- A drone stands on two of these, one under each leg.
- Datum: the skid's middle.
- The leg's foot holds it there, bonded into a sleeve bored 16.2 mm and 50 mm long, with a 3 mm cross pin through the middle, 20° off level.
- A rubber cap goes on each end: bore 15.2 mm, covering 31 mm of the skid. The caps' middles must be at least 340 mm apart, so that the drone doesn't tip forward.
- Heel-first landing: 300 N upward on one cap.
- Hard level landing: the skid may sag 3.5 mm, until the sleeve touches the floor.
- No lasting bend in either case. Keep it light.
- Grass, gravel, rain. 600 a year.

A plain tube is the lightest answer, and sawing, one drilled hole and a coat of paint are all the work it needs. The sleeve and caps set its outside at 16 mm.

At 410 mm long, the caps' middles are 383 mm apart. A cap's middle is then 166 mm from the sleeve's edge, where 300 N bends the tube by 50 N·m. With a 1 mm wall the section is 166 mm³, so it sees 300 MPa. 6061 would yield there, while 7075-T6 bears 503. Bare, it would pit in rain and wet grass, so it is painted, except on the middle 50 mm, which the adhesive covers.

In a level landing the tube acts as a spring. Sagging 3.5 mm takes about 217 N at each cap and 217 MPa, and then the sleeve lands and takes the rest. A thicker wall would add mass for no need.

The cross hole is 3.1 mm, a slip fit on the pin. It follows the pin, 20° off level, so it lies inside the sleeve and near the neutral axis of the landing's bending.

The part in build123d (millimetres):

```python
"""Skid."""

from build123d import *

CUT = Mode.SUBTRACT
DOWEL_D = 3
SLIP = 0.1
SKID_D = 16
SKID_L = 410
TUBE_WALL = 1


def turned(*corners):
    """Revolves an outline of (diameter, z) corners about Z."""
    with BuildPart() as part:
        with BuildSketch(Plane.XZ) as section:
            Polygon(*[(d / 2, z) for d, z in corners], align=None)
        revolve(section.sketch, Axis.Z)
    return part.part


def ring(outside, bore, length, z=0):
    return turned((bore, z), (outside, z), (outside, z + length), (bore, z + length))


def rod(start, way, d, length):
    """A cylinder from a point along a direction: a cross hole, or a pin."""
    return Solid.make_cylinder(d / 2, length, Plane(origin=start, z_dir=way))


with BuildPart() as skid:
    add(ring(SKID_D, SKID_D - 2 * TUBE_WALL, SKID_L, -SKID_L / 2))
    add(rod((SKID_D, 0, 0), (-1, 0, 0), DOWEL_D + SLIP, 2 * SKID_D), mode=CUT)

result = skid.part
```
